- Joins a torch's power cable to its body, so that the cable can be changed. It passes 350 A, gas at 0.5 bar and a Ø4.2 liner.
- Datum: rear face of the body's clamp. Its bore is 16 mm for the first 21 mm and has slits, which close on the plug. Beyond, a 30° cone leads to an unslit 13 mm bore that ends 33 mm deep.
- The cable's terminal has an M12 × 1 thread, 14 mm long with its undercut, and a Ø20 flange. An O-ring, 10.5 × 1.5, lies in a Ø10.6 undercut behind that thread. It is tightened to 20 N m.
- A rubber boot covers the joint and must not turn on it. Under it there is room for Ø34.
- The wrist twists the cable with up to 3.2 N m.
- 1,500 a year.

Two things turn this plug: a spanner at 20 N m and the boot's grip. A hexagon serves both, so I turn it from 27 mm hexagon bar and leave 16 mm of it as it comes. Brass carries the current and cuts freely.

A Ø15.95 shank slips into the 16 mm bore and is pinched there; a Ø21 shoulder sets the depth. The nose is thinner, Ø12.9 and 12 mm long, with a groove of Ø10.6. An O-ring 10.5 × 1.5 on it measures about 13.6 mm, so it passes the slits of the 16 mm bore untouched. In the 13 mm bore it is squeezed from 1.5 to 1.2 mm. The nose stops 1 mm short of the bottom, so the shoulder always seats.

The rear is tapped M12 × 1, with a 13 mm recess 2 mm deep that squeezes the terminal's O-ring as much. A 7 mm bore leaves gas room round the liner.

CAD program (build123d, mm):

```python
"""Cable plug, along X from the tip of its nose toward the cable; the clamp's rear face, the brief's datum, is at x = 32."""

from build123d import *

SLIP = 0.05  # play of a slip fit, off the shaft
RUN = 0.1  # play of a running fit, off the shaft
M12F = (12, 1)
SHANK_D = 16
GAS_BORE = 6
SEAL_NOSE_D = 13
SEAL_GROOVE_D = 10.6
SEAL_GROOVE_W = 2
PLUG_PIN_L = 32
PLUG_SHOULDER_D = 21
PLUG_SHOULDER_L = 4.8
PLUG_HEX = 27
PLUG_HEX_L = 16
PLUG_NOSE_L, PLUG_SEAL_X = 12, 3
TERMINAL_THREAD_L = 14
GLAND_D, GLAND_L = 13, 2  # for the O-ring behind the terminal's thread


def half_section(*corners):
    """Half of a round piece about X, through corners (x, diameter); a third number is a chamfer, or a radius if negative."""
    with BuildSketch() as section:
        with BuildLine():
            Polyline(*[(x, d / 2) for x, d, *_ in corners], close=True)
        make_face()
        for x, d, size in (corner for corner in corners if len(corner) == 3):
            vertex = section.vertices().sort_by_distance((x, d / 2, 0))[0]
            if size > 0:
                chamfer(vertex, size)
            else:
                fillet(vertex, -size)
    return section.sketch


def groove(x, width, rim_d, floor_d):
    """The four corners of a square groove."""
    return (x, rim_d), (x, floor_d), (x + width, floor_d), (x + width, rim_d)


def core_d(thread):
    """The tap drill."""
    return thread[0] - thread[1]


def terminal_socket(mouth, way):
    """The corners of the seat for a cable terminal, from its mouth inward: gland, thread and core hole."""
    gland, tapped, drilled = [mouth + way * depth for depth in (GLAND_L, TERMINAL_THREAD_L + 1.5, TERMINAL_THREAD_L + 3)]
    return [(mouth, GLAND_D + 0.6), (mouth + way * 0.3, GLAND_D), (gland, GLAND_D), (gland, M12F[0], 0.2), (tapped, M12F[0]), (tapped, core_d(M12F)),
            (drilled, core_d(M12F))]


# Pinched in the cable clamp
d, nose, hexagon = SHANK_D - SLIP, SEAL_NOSE_D - RUN, PLUG_PIN_L + PLUG_SHOULDER_L
length = hexagon + PLUG_HEX_L
with BuildPart() as plug:
    with BuildSketch(Plane.YZ.offset(hexagon)):
        RegularPolygon(PLUG_HEX / 2, 6, major_radius=False)
    extrude(amount=PLUG_HEX_L)
    revolve(half_section(
        (0, 0), (0, nose, 0.6), *groove(PLUG_SEAL_X, SEAL_GROOVE_W, nose, SEAL_GROOVE_D), (PLUG_NOSE_L, nose), (PLUG_NOSE_L, d, 0.6),
        (PLUG_PIN_L, d), (PLUG_PIN_L, PLUG_SHOULDER_D, 0.3), (hexagon, PLUG_SHOULDER_D), (hexagon, 0)), Axis.X)
    socket = terminal_socket(length, -1)
    revolve(half_section((0, 0), (length, 0), *socket, (socket[-1][0], GAS_BORE + 1, 1), (0, GAS_BORE + 1)), Axis.X, mode=Mode.SUBTRACT)

result = plug.part
```
